Each pole of a 575 V, 30 A knife switch breaks its arc inside a two-part insulating chute, split along the blade's plane. This is the right-hand half. Datum: the jaw's centre, on the surface of the insulating base plate.

- Blade: 3 mm thick, 13 mm deep, pivoted 67 mm in front and 31.5 mm up; its tip, at 76 mm radius, swings up 46 degrees
- Cool the arc between walls close to the blade, and let the gas out at the back
- Jaw: 13 mm long, 16.3 mm wide, 39.2 mm high
- Its 14 mm wide foot runs back to a terminal screw 24 mm behind; terminal and wire barrel stand up to 12 mm high and end 40 mm behind
- That terminal stays live while fuses are changed: keep fingers off it, and let a wire in from behind
- The plate offers one M5 hole, 29 mm in front
- The shut cover passes 26 mm beside the blade's plane at 84.7 mm height, and leans in from there at 32 degrees to vertical
- 6,000 a year

BMC, a mineral-filled thermoset, withstands the arc and insulates. The half is compression moulded. Apart from the rivet holes, every hollow opens at the seam and narrows inwards by 3 degrees, so the mould needs no slides.

The blade slot is 3 mm deep here and 6 mm wide in the closed pair, which leaves 1.5 mm on each side of the blade. Above the jaw, its walls draw heat from the arc. When open, the blade's tip is still 11 mm inside the slot and its top is 88 mm above the plate. The slot therefore ends at 95 mm and the half at 100 mm. Three vents, each 4 mm high, lead to the back.

At 15.5 mm thick, with its upper outer edge rounded to 1.5 mm, the half clears the sloping cover by about 1.5 mm. Beside the jaw 5 mm of wall remains.

A hood with 3 mm walls runs back over the terminal, 6 mm past the wire barrel, and is open behind for the wire. A 6 mm high toe in front takes half of the fixing screw; two 4 mm rivets join the halves. The back corner has only the 1.5 mm rounding, so the flat reaches 0.75 mm past the rivets' 7 mm heads. A bevel that began 4.2 mm from the back would leave the heads overhanging by 1.7 mm and cut 0.5 mm into their holes; the heads would then bear on one side and might crack the brittle edge.

The model, in FreeCAD:

```python
"""Right chute. z = 0 is the seam, x = 0 the slotted front, y = 0 the base plate's surface; y points up.

The jaw's centre is at x = 23. CHUTE_Y and CHUTE_SCREW_Y are places along the whole switch, where the jaw's centre is at 104.
"""

import math

from FreeCAD import Vector
import Part

CHUTE_Y, CHUTE_L, CHUTE_H, CHUTE_HALF, CHUTE_SCREW_Y, CHUTE_RIVETS = 81, 47, 100, 15.5, 75, [(41, 74), (41, 30)]
CHUTE_TOE = 6
HOOD_L = 22


def outline(x0, y0, x1, y1, z, radius=0):
    """A rectangular wire at height z, with rounded corners if a radius is given."""
    if not radius:
        return Part.makePolygon([Vector(x0, y0, z), Vector(x1, y0, z), Vector(x1, y1, z), Vector(x0, y1, z),
                                 Vector(x0, y0, z)])
    r, up = radius, Vector(0, 0, 1)
    return Part.Wire([
        Part.makeLine(Vector(x0 + r, y0, z), Vector(x1 - r, y0, z)),
        Part.makeCircle(r, Vector(x1 - r, y0 + r, z), up, 270, 360),
        Part.makeLine(Vector(x1, y0 + r, z), Vector(x1, y1 - r, z)),
        Part.makeCircle(r, Vector(x1 - r, y1 - r, z), up, 0, 90),
        Part.makeLine(Vector(x1 - r, y1, z), Vector(x0 + r, y1, z)),
        Part.makeCircle(r, Vector(x0 + r, y1 - r, z), up, 90, 180),
        Part.makeLine(Vector(x0, y1 - r, z), Vector(x0, y0 + r, z)),
        Part.makeCircle(r, Vector(x0 + r, y0 + r, z), up, 180, 270),
    ])


def tapered_block(x0, y0, x1, y1, height, taper, radius=0):
    """A block standing on z = 0 whose sides lean inwards by taper degrees."""
    d = height * math.tan(math.radians(taper))
    bottom = outline(x0, y0, x1, y1, 0, radius)
    top = outline(x0 + d, y0 + d, x1 - d, y1 - d, height, radius - d if radius else 0)
    return Part.makeLoft([bottom, top], True, True)


def chute_rooms():
    """The hollows of a chute half: blade slot, jaw chamber, terminal tunnel, vents and half the screw hole."""
    rooms = []
    for x0, y0, x1, y1, depth in ((-3, CHUTE_TOE, 35, 95, 3), (13, -3, 33, 44, 10.5), (14, -3, 50 + HOOD_L, 14, 8),
                                  (8, 52, 50, 56, 6), (8, 60, 50, 64, 6), (8, 84, 50, 88, 6)):
        rooms.append(tapered_block(x0, y0, x1, y1, depth, 3))
    screw_x = CHUTE_SCREW_Y - CHUTE_Y
    rooms.append(tapered_block(screw_x - 2.8, -3, screw_x + 2.8, 7, 2.8, 3))
    return rooms[0].multiFuse(rooms[1:]).removeSplitter()


chute = tapered_block(0, 0, CHUTE_L, CHUTE_H, CHUTE_HALF, 1, 2.5)
chute = chute.makeFillet(1.5, [e for e in chute.Edges if e.CenterOfMass.z > CHUTE_HALF - 0.01])

# toe
toe_x = CHUTE_SCREW_Y - CHUTE_Y - 6
chute = chute.fuse(tapered_block(toe_x, 0, toe_x + 16, CHUTE_TOE, 8, 1)).removeSplitter()

# a hood keeps fingers off the line terminal
chute = chute.fuse(tapered_block(CHUTE_L - 4, 0, CHUTE_L + HOOD_L, 17, 11, 1)).removeSplitter()

chute = chute.cut(chute_rooms())
for x, y in CHUTE_RIVETS:
    chute = chute.cut(Part.makeCone(2.05, 2.25, CHUTE_HALF, Vector(x, y, 0)))

result = chute.removeSplitter()
Part.show(result)
```
